This cover closes the rotor pocket of an oil pump and carries the 20 mm shaft's rear bearing, under 1,600 N; 5,000 are needed yearly. From the shaft axis in the joint face, the 64 mm pocket and 114 mm barrel are centred at (3, 0); on a 94 mm circle round that point lie M6 threads at 75, 195 and 315° and two 6 mm dowels, 6 mm proud, at 165 and 345°; M8 mounting bolts pass at (32, 32) and (-32, -32). The rotors slide on it opposite two ports, 10 mm wide arcs of 22.5 mm radius about (1.5, 0) from 41 to 151° on either side, inlet at -y; the 37 x 12 mm bearing starts 9 mm behind the joint, its 72 mm cap 18 mm behind, with M6 screws on a 56 mm circle at 90, 210 and 330°, and oil reaches 20 bar.

The rotors need a flat, hard-wearing face, so the cover is sand cast iron, milled and then ground on that side. Shallow copies of both ports, 1.5 mm deep, put the same pressure on both ends of the rotors. A 3 mm channel from the shaft hole to the inlet side drains the bearing.

An O-ring groove, 68 to 74 mm across and 1.5 mm deep, surrounds the pocket and squeezes a 2 mm cord by a quarter. At 20 bar the cover is pushed off with 8,600 N, 2,870 N a screw. The disc is 14 mm thick, and the screws' heads and washers sink 7.6 mm into it.

One dowel hole is round and the other is a slot along the line of the pins, so that small errors in their distance don't bind. The bearing bore is 9 mm deep, with a relief clearing the inner ring, which leaves 8 mm of iron behind the wear face. The mounting holes are spot-faced flat for washers.

CAD program (build123d, mm):

```python
"""Cover."""

import math
from build123d import *

DOWN = (Align.CENTER, Align.CENTER, Align.MAX)
DRAFT = 1.5
DRILL_POINT = 140
EDGE = 0.5
M6 = 6
M6_CORE = 5
M6_CLEAR = 6.6
WASHER_T = 1.6
RUN_OUT = 2  # drilled beyond an M6 thread
OFFSET = 3
KIDNEY_R = 22.5
KIDNEY_W = 10
KIDNEY_FROM = 41
KIDNEY_TO = 151
BARREL_D = 114
CORNER_R = 4
SHAFT_HOLE, RELIEF_D, RELIEF_H = 21, 29, 1  # the relief clears a bearing's inner ring
MOUNT_D, MOUNT_XY = 9, 32  # two M8 bolts go through the pump into its bracket
MOUNTS = [(MOUNT_XY, MOUNT_XY), (-MOUNT_XY, -MOUNT_XY)]
REAR_BEARING, REAR_TOP = (12, 37, 12), -9  # 6301
COVER_T = 14
HUB_D = 72
HUB_H = 18
HUB_BLEND = 3
MOUNT_SPOT_D, MOUNT_SPOT_H = 18, 0.5  # skimmed flat for the mounting bolts' washers
BOLT_CIRCLE, CAP_CIRCLE, SINK_D, SINK_H = 94, 56, 11, M6 + WASHER_T
CAP_THREAD = 10.5
DOWEL_D = 6
DOWEL_HOLE = 7
DOWEL_SLIP = 0.03
DOWEL_ANGLE, DOWEL_SLOT = 165, 1  # the cover's second hole is a slot along the line of the pins
SHADOW_DEPTH = 1.5
GROOVE_D = 74
GROOVE_W = 3
GROOVE_H = 1.5


def polar(radius, angles, x=0):
    return [(x + radius * math.cos(math.radians(a)), radius * math.sin(math.radians(a))) for a in angles]


COVER_SCREWS = polar(BOLT_CIRCLE / 2, (75, 195, 315), OFFSET)
DOWELS = polar(BOLT_CIRCLE / 2, (DOWEL_ANGLE, DOWEL_ANGLE + 180), OFFSET)
CAP_SCREWS = polar(CAP_CIRCLE / 2, (90, 210, 330))


def lean(height):
    """What a cast wall draws in over this height."""
    return height * math.tan(math.radians(DRAFT))


def turned(points, rounds=()):
    """A half section of (radius, z) revolved about z; rounds are (corner's number, radius)."""
    with BuildPart() as solid:
        with BuildSketch(Plane.XZ) as section:
            Polygon(*points, align=None)
            for corner, radius in rounds:
                fillet(section.vertices().sort_by_distance(points[corner])[0], radius)
        revolve(axis=Axis.Z)
    return solid.part


def drill(d, depth, thread=0, thread_depth=0):
    """A blind hole with the drill's point, and its thread."""
    point = d / 2 / math.tan(math.radians(DRILL_POINT / 2))
    add(turned([(0, 0), (0, -depth - point), (d / 2, -depth), (d / 2, 0)]), mode=Mode.SUBTRACT)
    if thread:
        bore(thread, thread_depth)


def lead_in(d, flare, depth):
    Cone(d / 2, d / 2 + flare, depth, align=DOWN, mode=Mode.SUBTRACT)


def bore(d, depth, edge=0):
    Cylinder(d / 2, depth, align=DOWN, mode=Mode.SUBTRACT)
    if edge:
        lead_in(d, edge, edge)


def kidneys(width=KIDNEY_W, end=KIDNEY_TO):
    """Inlet and outlet; the lands between them are as wide as the chamber that crosses them."""
    with BuildSketch() as ports:
        with BuildLine(mode=Mode.PRIVATE):
            middle = CenterArc((OFFSET / 2, 0), KIDNEY_R, KIDNEY_FROM, end - KIDNEY_FROM)
        SlotArc(middle, width)
        mirror(about=Plane.XZ)
    return ports.sketch


def from_below(places, z=0):
    return Locations(*[Pos(x, y, z) * Rot(180, 0, 0) for x, y in places])


def cover_form(stock=0):
    """Disc and hub, and the arrow for the way of rotation."""
    r, hub = BARREL_D / 2, HUB_D / 2
    with BuildPart() as form:
        with Locations((OFFSET, 0)):
            add(turned([(0, stock), (0, -COVER_T), (r - lean(COVER_T), -COVER_T), (r + lean(stock), stock)], [(2, CORNER_R)]))
        add(turned([(0, 0), (0, -HUB_H - stock), (hub - lean(stock), -HUB_H - stock), (hub + lean(HUB_H), 0)]))
        fillet(form.edges(Select.NEW), HUB_BLEND)
        with BuildSketch(Plane((OFFSET + BOLT_CIRCLE / 2, 0, -COVER_T))):
            Polygon((0, 11), (-4.5, 2), (-2, 2), (-2, -11), (2, -11), (2, 2), (4.5, 2), align=None)
        extrude(amount=-1, taper=15)
    return form.part


def make_ring(inside, outside, height):
    return turned([(inside / 2, 0), (outside / 2, 0), (outside / 2, height), (inside / 2, height)])


with BuildPart() as cover:
    add(cover_form())
    chamfer(cover.edges().sort_by(Axis.Z)[-1], EDGE)
    Hole(SHAFT_HOLE / 2)
    with from_below([(0, 0)], -HUB_H):
        bore(REAR_BEARING[1], HUB_H + REAR_TOP, EDGE)
        bore(RELIEF_D, HUB_H + REAR_TOP + RELIEF_H)
    with BuildSketch():  # shadow ports balance the rotors; the channel drains the rear bearing to suction
        add(kidneys())
        Rectangle(GROOVE_W, KIDNEY_R, align=(Align.CENTER, Align.MAX))
    extrude(amount=-SHADOW_DEPTH, mode=Mode.SUBTRACT)
    with Locations((OFFSET, 0, -GROOVE_H)):
        add(make_ring(GROOVE_D - 2 * GROOVE_W, GROOVE_D, GROOVE_H), mode=Mode.SUBTRACT)
    with Locations(*DOWELS):
        drill(DOWEL_D - 0.2, DOWEL_HOLE + 1)
    with BuildSketch():
        with Locations(DOWELS[0]):
            Circle((DOWEL_D + DOWEL_SLIP) / 2)
        with Locations(DOWELS[1]):
            SlotCenterToCenter(DOWEL_SLOT, DOWEL_D + DOWEL_SLIP, rotation=DOWEL_ANGLE)
    extrude(amount=-DOWEL_HOLE, mode=Mode.SUBTRACT)
    with from_below(MOUNTS, -COVER_T):
        CounterBoreHole(MOUNT_D / 2, MOUNT_SPOT_D / 2, MOUNT_SPOT_H)
    with from_below(COVER_SCREWS, -COVER_T):
        CounterBoreHole(M6_CLEAR / 2, SINK_D / 2, SINK_H)
    with from_below(CAP_SCREWS, -HUB_H):
        drill(M6_CORE, CAP_THREAD + RUN_OUT, M6, CAP_THREAD)

result = cover.part
```
